Where a cable bundle leaves the side of a moving medical arm, it has to turn through 90° into a corrugated hose, and this bend must swing freely as the hose follows the motion; a fixed one would block the arm. It turns in a 4 mm acetal plate with a 100.6 mm hole. The hose's axis runs 69 mm outside that plate, and the hose measures 119.7 mm over its valleys; its plain end should go in 30 mm deep and be secured. The bundle is up to 75 mm across, with leads as thick as 16 mm, and is drawn through during assembly. Visible, wiped with disinfectant, 60 a year.

A hollow right-angle bend with a stepped neck would need a collapsing core in a mould. At 60 a year I print it in PA12 powder and paint it.

The pipe has a bore of 120 mm and a wall of 4, so the hose's end slides straight in. There it is bonded. A small boss on the cuff has a 3.2 mm hole for a 4.2 x 6.5 tapping screw that pinches the hose. Boss and wall are 6 mm thick together, so the screw presses only 0.35 mm into the hose and just backs the bond; a longer one could pierce the hose and reach the leads.

At the plate the pipe narrows to a neck of 100 mm diameter, which leaves 0.6 mm of play in the hole. The neck is 4.5 mm long in a 4 mm plate, so the elbow turns without binding. Behind it a 97 mm step takes a ring that is bonded on after the neck has passed the plate, and keeps the elbow in. The neck's bore of 88 mm passes the 75 mm bundle, and its inner lip is rounded to spare the leads.

The model, in build123d:

```python
"""Arm elbow. The axes of neck and hose cross at the origin; the plate's outer face is z = -69, and the hose leaves toward +y."""

from build123d import *

C_Y = -515
NECK_D, NECK_BORE, NECK_PLATE, NECK_LONG = 100, 88, 4, 4.5  # the elbow swivels on its neck
CARRIER_HALF = 136
HOSE_D = 122
HOSE_Y = -724
ELBOW_BEND = 66


def level(z):
    return Plane.XY.offset(z)


def outline(corners, plane=Plane.XY):
    """A sketch through corners (u, v) or (u, v, radius)."""
    way = 1 if sum(a[0] * b[1] - a[1] * b[0] for a, b in zip(corners, corners[1:] + corners[:1])) > 0 else -1
    with BuildSketch() as flat:
        with BuildLine():
            Polyline([c[:2] for c in corners[::way]], close=True)
        make_face()
        for c in corners:
            if len(c) > 2:
                fillet(flat.vertices().sort_by_distance((*c[:2], 0))[0], c[2])
    return plane * flat.face()


def spots(plane, points):
    return [plane.location * Pos(*p) for p in points]


def pins(plane, points, d, length, mode=Mode.ADD):
    """Cylinders that start on a plane and run along its normal, or against it if the length is negative."""
    with Locations(*spots(plane.offset(length / 2), points)):
        Cylinder(d / 2, abs(length), mode=mode)


def holes(plane, points, d, depth):
    pins(plane, points, d, depth, Mode.SUBTRACT)


def turned(profile, mode=Mode.ADD, arc=360):
    """Revolves corners (r, z) about z."""
    revolve(outline(profile, Plane.XZ), Axis.Z, arc, mode=mode)


CENTRE = [(0, 0)]


def elbow_pipe(d, before, after):
    """A pipe that comes along z, and turns at the origin toward y."""
    with BuildPart() as part:
        with BuildSketch(level(-ELBOW_BEND)):
            Circle(d / 2)
        revolve(axis=Axis((0, ELBOW_BEND, -ELBOW_BEND), (-1, 0, 0)), revolution_arc=90)
        pins(level(-before), CENTRE, d, before - ELBOW_BEND)
        pins(Plane((0, ELBOW_BEND, 0), (1, 0, 0), (0, 1, 0)), CENTRE, d, after - ELBOW_BEND)
    return part.part


ELBOW_OUT = C_Y - HOSE_Y
ARM_CUFF = 122
CUFF_DEEP = 30
CUFF_BOSS = HOSE_D / 2 + 5
seat = CARRIER_HALF + NECK_PLATE
cuff = ARM_CUFF

foot, r, inside = seat - ELBOW_OUT, NECK_D / 2, HOSE_D / 2 + 1
step = foot - NECK_LONG
with BuildPart() as part:
    add(elbow_pipe(HOSE_D + 6, -foot, cuff))
    pins(level(CUFF_BOSS), [(0, cuff - CUFF_DEEP / 2)], 13, -5)
    add(elbow_pipe(HOSE_D - 2, -foot, cuff), mode=Mode.SUBTRACT)
    holes(level(CUFF_BOSS), [(0, cuff - CUFF_DEEP / 2)], 3.2, -10)  # a screw pinches the hose
    turned([(inside, foot + 2.8), (inside, foot), (r, foot), (r, step), (r - 1.5, step), (r - 1.5, step - 6), (NECK_BORE / 2, step - 6, 2), (NECK_BORE / 2, foot + 2.8, 2)])

result = part.part
```
